A 1 litre water tank stands upright inside a robot's drum and needs a foot. The tank is 80 mm in diameter and weighs 11 N full. Its neck passes through the deck above, which steadies the top and fixes the height: the tank's base must be 19 mm above the chassis plate.

Datum is the tank's axis on the plate. Two M4 threads in the plate lie 98 mm apart across the axis, on a line 135 degrees to the left of straight ahead. A bolt end stands 11 mm high, 16 mm from the axis. To the left, a ring on the plate begins 52 mm away.

A 12 mm outlet points straight ahead, 9 mm above the tank's base. The tank is lowered in from above with the outlet fitted. Spilt water must run away. Quantity: five yearly.

The tank has to stand above a bolt end, so the holder is a raised cup that is hollow underneath. Its floor is 3 mm thick with the top at 19 mm, and the space below clears the 11 mm bolt. A 64 mm hole through the floor lets spills fall to the plate, and leaves a ledge for the tank's rim. If the wall stood flat on the plate all round, it could pen the water in up to the top of the floor, 19 mm deep and over the bolt's end. So two notches 10 mm wide and 4 mm high go through the foot of the wall, one at the front and one on the right, clear of both screw feet.

Above the floor, a bore of 81 mm gives the tank 1 mm of play. The 2 mm wall rises 29 mm, enough to hold the foot because the deck holds the neck. A 16 mm slot at the front is open to the top, so the outlet can come down with the tank.

Two feet, 2 mm thick, carry the M4 screws outside the cup. The hollow on both sides of a floor would be awkward to machine. Printed in PA12 powder it needs no supports and no tool, and water doesn't corrode it.

The model, in build123d:

```python
"""Bottle holder. A cup that stands over a bolt's end, is held by two feet, and drains through its floor and two notches.

z = 0 is the plate, on the tank's axis. x runs along the feet, so straight ahead lies at -135 degrees.
"""

import math
from build123d import *

M3, M4, M5, M6, M8 = 3, 4, 5, 6, 8
CLEAR = {M3: 3.4, M4: 4.5, M5: 5.5, M6: 6.6, M8: 9}
LEAD_IN = 0.5  # chamfer on seats and pockets
CHASSIS_Z, CHASSIS_T = 100, 3
CHASSIS_TOP = CHASSIS_Z + CHASSIS_T
BOTTLE_Z = 122
BOTTLE = (80, 252)
HOLDER_SCREWS, HOLDER_TURN, HOLDER_H = 98, 135, 48
TOP, BOTTOM = (Align.CENTER, Align.CENTER, Align.MAX), (Align.CENTER, Align.CENTER, Align.MIN)


def polar(r, angle):
    return r * math.cos(math.radians(angle)), r * math.sin(math.radians(angle))


def circle_of(pcd, count=4, start=45):
    return [polar(pcd / 2, start + 360 * k / count) for k in range(count)]


def block(x, y, z, mode=Mode.ADD, r=0, along=Axis.Z):
    """A box between two values on each axis, its edges along one axis rounded by r."""
    with BuildPart(mode=Mode.PRIVATE) as box:
        with Locations(tuple(sum(v) / 2 for v in (x, y, z))):
            Box(*(abs(b - a) for a, b in (x, y, z)))
        if r:
            fillet(box.edges().filter_by(along), r)
    add(box.part, mode=mode)


def drilled(d, depth, places):
    with Locations(*places):
        Cylinder(d / 2, depth, align=TOP, mode=Mode.SUBTRACT)


def seat(d, depth, places):
    """A bore with a lead-in at its mouth."""
    drilled(d, depth, places)
    with Locations(*places):
        Cone(d / 2 - LEAD_IN, d / 2 + LEAD_IN, 2 * LEAD_IN, align=TOP, mode=Mode.SUBTRACT)


def holes(d, points):
    """Round holes in the open sketch."""
    with Locations(*points):
        Circle(d / 2, mode=Mode.SUBTRACT)


floor, feet = BOTTLE_Z - CHASSIS_TOP, circle_of(HOLDER_SCREWS, 2, 0)
with BuildPart() as holder:
    with BuildSketch():
        SlotCenterToCenter(HOLDER_SCREWS, 12)
        holes(CLEAR[M4], feet)
    extrude(amount=2)
    Cylinder(BOTTLE[0] / 2 + 2.5, HOLDER_H, align=BOTTOM)
    seat(BOTTLE[0] + 1, HOLDER_H - floor, [Pos(0, 0, HOLDER_H)])
    drilled(BOTTLE[0] - 16, floor, [Pos(0, 0, floor)])
    drilled(BOTTLE[0] + 1, floor - 3, [Pos(0, 0, floor - 3)])
    with Locations(Rot(0, 0, -HOLDER_TURN)):  # slot for the tank's outlet
        block((BOTTLE[0] / 4, BOTTLE[0]), (-8, 8), (floor, HOLDER_H), Mode.SUBTRACT)
    with Locations(Rot(0, 0, -HOLDER_TURN), Rot(0, 0, -HOLDER_TURN - 90)):  # notches at the front and on the right let spills out
        block((BOTTLE[0] / 4, BOTTLE[0]), (-5, 5), (0, 4), Mode.SUBTRACT)

result = holder.part
```
